- An M6 bolt crosses a prosthetic leg's knee fork and the thin shin tube inside it. This part surrounds the bolt. It keys the tube to the fork, and keeps the bolt from crushing the tube.
- Datum: the fork's outer side face. The fork is 48 mm wide, with an 8 mm reamed hole right through.
- The tube is 34 across with a 2.5 wall, centred in the fork, and has 8 mm reamed holes in line.
- A flat plate bears on one side of the fork and a washer on the other. Both have 6.4 holes.
- Load: up to 4 kN along the tube, either way. Bolt preload no more than 2 kN.
- Play between tube and fork shows up as knee play, so keep it small.
- Dry, but near sweat.
- Two a year.

Everything has to fit between a 6 mm bolt and an 8 mm hole, so the wall is thin and the material must make up for it. The bore is 6.4 and the outside 7.97, which leaves 0.03 of play in the reamed holes.

Where the tube meets the fork, the sleeve is in double shear: 4,000 N over 2 × 17.7 mm² is 113 MPa, with no help counted from the bolt. Soft stainless 303 may yield at 190 MPa, which is only 110 in shear, so the sleeve must be turned from cold-drawn 303 bar. That yields at about 400, or 230 in shear: it bears the load, resists sweat and turns cleanly.

The length is 47.8, so the bolt can draw the fork's sides in by 0.2 at most before the sleeve takes its force. With 0.3 chamfers the end faces keep about 10 mm², and 2 kN gives 190 MPa there. That is why the bolt is tightened lightly.

At 48 long with a 0.8 wall the sleeve would bend away from the tool, so it is turned on a centre.

The model, in CadQuery:

```python
"""Fork sleeve, along z. Its end is at z = 0, which lies 0.1 inside the fork's side face when the sleeve is centred."""

import cadquery as cq

CROSS_HOLE = 6.4  # ISO 273 fine, for the M6 cross bolts
SLEEVE_D, SLEEVE_PLAY, SLEEVE_SHORT, SLEEVE_EDGE = 8, 0.03, 0.2, 0.3  # sleeves in reamed holes key the pylon, and keep its cross bolts from crushing it
FORK_W = 48


def sleeve(inside, outside, length, edge):
    return (
        cq.Workplane("XY")
        .circle(outside / 2)
        .extrude(length)
        .faces("<Z or >Z")
        .edges()
        .chamfer(edge)
        .cut(cq.Workplane("XY").circle(inside / 2).extrude(length))
    )


result = sleeve(CROSS_HOLE, SLEEVE_D - SLEEVE_PLAY, FORK_W - SLEEVE_SHORT, SLEEVE_EDGE)
```
